This part is the floor of a drone's tail. It carries the power board, holds the battery's cradle and closes the tail from below. 400 a year.

Datum: the aircraft's centre, level with the undersides of the side beams; distances run aft.

- Beams: 50 mm high, inner faces 260 mm apart, outer faces 310 mm, ending at 236 below and, as their ends lean 3 degrees, at 238.6 on top. They stand on this part, and leg plates lie under it. M5 screws clamp the stack at 175 and 225, 142.5 mm each side.
- Battery: 90 x 154 mm, centred at 112, passing down through in a cradle that is 99 x 163 mm at the floor. The cradle's deck rests on the beams and takes M3 screws at 84 and 120, 108 mm each side, 50 mm up.
- Power board: 76 x 124 mm, centred at 240, 8 mm up, M3 holes on 66 x 114 mm.
- Cover: M3 screws at 184 and 294, 62 mm each side, 51 mm up.
- A rear lamp housing on two M3 screws 60 mm apart, 14 mm up, its cable coming in midway, 28 mm up, and a status lamp below at 270, 106 mm to the right: a 39 mm cap that fits over a 35 mm spigot and closes it.
- Cable clips on 2.9 mm tapping screws: at 207, 121 mm each side, 11 mm up; at 197, 85 mm each side, 28 mm up; at 190, 122 mm each side, 24 mm up.

The battery weighs 4.5 kg; allow 3 g. Rinse water must run out.

So many seats at different heights suit one moulding, here 3 mm PA6-GF30. The battery's 4.5 x 9.81 x 3 = 132 N goes from the cradle's deck straight into the beams; the tray's pillars only hold the cradle down and in place.

The beams serve as side walls: the tray is notched round them and only its floor runs beneath, clamped by the M5 screws. The notch edges lean 3 degrees so that the mould's halves can shut on each other there.

The battery opening runs out through the front wall and leaves a U. Two ribs, 10 mm high, stiffen the floor strip between the opening and the board.

The eight tall pillars are hollow from below, so their walls stay near 3 mm and don't sink. Brass M3 inserts take the screws that are undone in service. The rear corners have a 47 mm radius.

Six 3 mm holes drain the floor, and the board stands 8 mm above it. The status lamp's 30 mm hole is closed below by the lamp; flush with the floor, it would hold rinse water up to 10.5 mm deep on the lamp's board. So a rim 2.7 mm thick stands round it, 8 mm high like the board's seats, and the floor's water can't reach the lamp before it reaches the board. The lamp housing's two holes run across the mould's opening direction, so they are drilled afterwards.

The model, in FreeCAD:

```python
"""Tail tray. From the aircraft's centre x runs forward and y left; z runs up from the ground, and the beams' undersides lie at z = 442."""

import FreeCAD as App
import Part
from FreeCAD import Vector
from math import cos, radians, sin, tan

DRAFT, SHUT_OFF = 1, 3  # of moulded walls, and of edges along which the mould's halves shut on each other
CLEAR = {3: 3.4, 4: 4.5, 5: 5.5, 6: 6.6}  # clearance holes, ISO 273 medium
PILOT = {2.9: 2.4, 3.5: 2.8}  # pilot holes for tapping screws
INSERT_D, INSERT_L = 4, 5  # M3 heat-set insert
ARM_Z = 467
BEAM_L = 472
BEAM_W = 25
BEAM_H = 50
BODY_Y = 155
BEAM_Y = BODY_Y - BEAM_W / 2
FLOOR_Z, RIM_Z = ARM_Z - BEAM_H / 2, ARM_Z + BEAM_H / 2
FRAME_SCREW_X = (175, 225)
TRAY_WALL = 3
GASKET_T = 1
RIB_ROOT_R = 0.75
BELLY_Z, PILLAR_Z, COVER_Z = FLOOR_Z - TRAY_WALL, RIM_Z - 8, RIM_Z + GASKET_T
TAIL_PLAN = [(-316, BODY_Y, 47), (-65, BODY_Y, 10)]
TAIL_X = -321
TAIL_PILLARS = [(-294, 62), (-294, -62), (-184, 62), (-184, -62)]
CRADLE_PILLARS = [(-84, 108), (-84, -108), (-120, 108), (-120, -108)]
DRAIN_D = 3
TAIL_DRAINS = [(x, y) for x in (-302, -216, -175) for y in (-96, 96)]
BEZEL_SCREWS = [(-30, 456), (30, 456)]  # (y, z)
LAMP_NOTCH = (12, 470)  # half width and floor of the tail lamp's cable way
STATUS_LAMP = (-270, -106)
BATTERY_X = -112
BATTERY = (90, 154, 220)
TUBE_D = 35
LENS_SEAT = 7.5
BOARD_Z = FLOOR_Z + 8
POWER_BOARD, POWER_BOARD_X = (76, 124), -240
BOARD_INSET = 5


def outline(xs, ys, z, radii=None):
    """A rectangular wire at height z; radii are those of its rear and front corners."""
    (x0, x1), (y0, y1) = xs, ys
    if not radii:
        return Part.makePolygon([Vector(x0, y0, z), Vector(x1, y0, z), Vector(x1, y1, z), Vector(x0, y1, z), Vector(x0, y0, z)])
    a, b = radii
    up = Vector(0, 0, 1)
    return Part.Wire([
        Part.makeLine(Vector(x0 + a, y0, z), Vector(x1 - b, y0, z)),
        Part.makeCircle(b, Vector(x1 - b, y0 + b, z), up, 270, 360),
        Part.makeLine(Vector(x1, y0 + b, z), Vector(x1, y1 - b, z)),
        Part.makeCircle(b, Vector(x1 - b, y1 - b, z), up, 0, 90),
        Part.makeLine(Vector(x1 - b, y1, z), Vector(x0 + a, y1, z)),
        Part.makeCircle(a, Vector(x0 + a, y1 - a, z), up, 90, 180),
        Part.makeLine(Vector(x0, y1 - a, z), Vector(x0, y0 + a, z)),
        Part.makeCircle(a, Vector(x0 + a, y0 + a, z), up, 180, 270),
    ])


def prism(xs, ys, start, end, draft, radii=None):
    """The rectangle drawn from start to end, narrowing by the draft on its way."""
    by = abs(end - start) * tan(radians(draft))
    far = outline((xs[0] + by, xs[1] - by), (ys[0] + by, ys[1] - by), end, radii and [r - by for r in radii])
    return Part.makeLoft([outline(xs, ys, start, radii), far], True, True)


def peg(spot, d, start, end, draft=0):
    """A round of diameter d at start that narrows by the draft toward end."""
    length = abs(end - start)
    base = Vector(spot[0], spot[1], min(start, end))
    if not draft:
        return Part.makeCylinder(d / 2, length, base)
    near, far = d / 2, d / 2 - length * tan(radians(draft))
    if end < start:
        near, far = far, near
    cone = Part.makeCone(near, far, length, base)
    cone.rotate(base, Vector(0, 0, 1), 90)  # the seam lies in line with the ribs
    return cone


def pegs(spots, d, start, end, draft=0):
    return [peg(spot, d, start, end, draft) for spot in spots]


def at_level(edges, *levels):
    return [
        edge for edge in edges for z in levels
        if all(abs(p.z - z) < 0.01 for p in [edge.CenterOfMass] + [v.Point for v in edge.Vertexes])
    ]


def well(spot, d, floor, mouth, draft, radius):
    """A peg that widens by the draft from its rounded floor."""
    solid = peg(spot, d, floor, mouth, -draft)
    return solid.makeFillet(radius, at_level(solid.Edges, floor))


def inside_corners(solid, *levels):
    """Edges at these levels from which a wall rises on one side."""
    corners = []
    for edge in at_level(solid.Edges, *levels):
        middle = (edge.FirstParameter + edge.LastParameter) / 2
        above = edge.valueAt(middle) + Vector(0, 0, 0.05)
        across = edge.tangentAt(middle).cross(Vector(0, 0, 1)) * 0.05
        if solid.isInside(above + across, 1e-6, False) != solid.isInside(above - across, 1e-6, False):
            corners.append(edge)
    return corners


LEAD_CLIP_AT = [(-207, -121, 453), (-207, 121, 453), (-197, 85, 470), (-197, -85, 470)]
TRUNK_CLIP_AT = [(-190, 122, 466), (-190, -122, 466)]
POWER_BOARD_SCREWS = [
    (POWER_BOARD_X + x * (POWER_BOARD[0] / 2 - BOARD_INSET), y * (POWER_BOARD[1] / 2 - BOARD_INSET))
    for x in (-1, 1) for y in (-1, 1)
]


def pillar_rooms(spots, inset, d=8, top=PILLAR_Z - TRAY_WALL):
    """The hollows, open below, of the pillars that carry a cover or deck."""
    return [well(spot, d + 2 * inset, top + inset, BELLY_Z - 20, 1.5, TRAY_WALL / 2) for spot in spots]


def tail_tub(inset):
    (rear, half, rear_r), (front, half, front_r) = TAIL_PLAN
    solid = prism(
        (rear + inset, front - inset), (-half + inset, half - inset),
        RIM_Z, BELLY_Z + inset, DRAFT, (rear_r - inset, front_r - inset),
    )
    solid = solid.makeFillet(5 - inset, at_level(solid.Edges, BELLY_Z + inset))
    return solid.cut(pillar_rooms(TAIL_PILLARS + CRADLE_PILLARS, inset))


def beam_notches():
    """Where the beams lie on the tray's floor and are its side walls."""
    xs = (-BEAM_L / 2 - 0.3, BEAM_L / 2 + 0.3)
    near, far = BODY_Y - BEAM_W - 0.2, BODY_Y + 60
    return [prism(xs, ys, FLOOR_Z, RIM_Z + 5, -SHUT_OFF) for ys in ((near, far), (-far, -near))]


def lamp_notch():
    half, floor = LAMP_NOTCH
    return prism((TAIL_X - 90, TAIL_X + 10), (-half, half), floor, RIM_Z + 5, -SHUT_OFF)


def battery_way():
    """Through the tail tray's floor and front wall."""
    half = BATTERY[1] / 2 + 5
    return prism((BATTERY_X - BATTERY[0] / 2 - 5, 0), (-half, half), BELLY_Z, RIM_Z + 5, -SHUT_OFF, (8, 8))


def bezel_holes():
    """Square to the drafted rear wall."""
    lean = radians(DRAFT)
    inward, down = Vector(cos(lean), 0, sin(lean)), Vector(sin(lean), 0, -cos(lean))
    return [
        Part.makeCylinder(CLEAR[3] / 2, TRAY_WALL + 2, Vector(TAIL_PLAN[0][0], y, RIM_Z) + down * (RIM_Z - z) - inward, inward)
        for y, z in BEZEL_SCREWS
    ]


tray = tail_tub(0).cut(tail_tub(TRAY_WALL)).removeSplitter().Solids[0]
tray = tray.makeFillet(TRAY_WALL / 2, inside_corners(tray, FLOOR_Z))

floor_ribs = [prism((x - 1.2, x + 1.2), (-129, 129), FLOOR_Z - 1, FLOOR_Z + 10, DRAFT) for x in (-168, -197)]
tray = tray.fuse(floor_ribs).removeSplitter()
tray = tray.cut([*beam_notches(), lamp_notch(), battery_way()]).removeSplitter()

bosses, holes = [], []
for x, y, z in LEAD_CLIP_AT + TRUNK_CLIP_AT:
    bosses.append(peg((x, y), 5.8, z, FLOOR_Z - 1, -0.6))
    holes.append(peg((x, y), PILOT[2.9], z, z - 9, 0.6))
for spots, foot, top in (
    (TAIL_PILLARS, PILLAR_Z - 1, COVER_Z),
    (CRADLE_PILLARS, PILLAR_Z - 1, RIM_Z),
    (POWER_BOARD_SCREWS, FLOOR_Z - 1, BOARD_Z),
):
    bosses += pegs(spots, 9, top, foot, -DRAFT)
    holes += pegs(spots, INSERT_D, top, top - INSERT_L - 2.5)
bosses.append(peg(STATUS_LAMP, TUBE_D, BELLY_Z, BELLY_Z - LENS_SEAT, DRAFT))
bosses.append(peg(STATUS_LAMP, TUBE_D, FLOOR_Z - 1, BOARD_Z, DRAFT))  # the rim that keeps the floor's water off the lamp

tray = tray.fuse(bosses).removeSplitter().Solids[0]
tray = tray.makeFillet(RIB_ROOT_R, inside_corners(tray, FLOOR_Z, PILLAR_Z))

holes.append(peg(STATUS_LAMP, 30, BELLY_Z - LENS_SEAT, BOARD_Z, DRAFT))
holes += pegs([(-x, y) for x in FRAME_SCREW_X for y in (BEAM_Y, -BEAM_Y)], CLEAR[5], BELLY_Z, FLOOR_Z)
holes += pegs(TAIL_DRAINS, DRAIN_D, BELLY_Z, FLOOR_Z)
holes += bezel_holes()

result = tray.cut(holes)
Part.show(result)
```
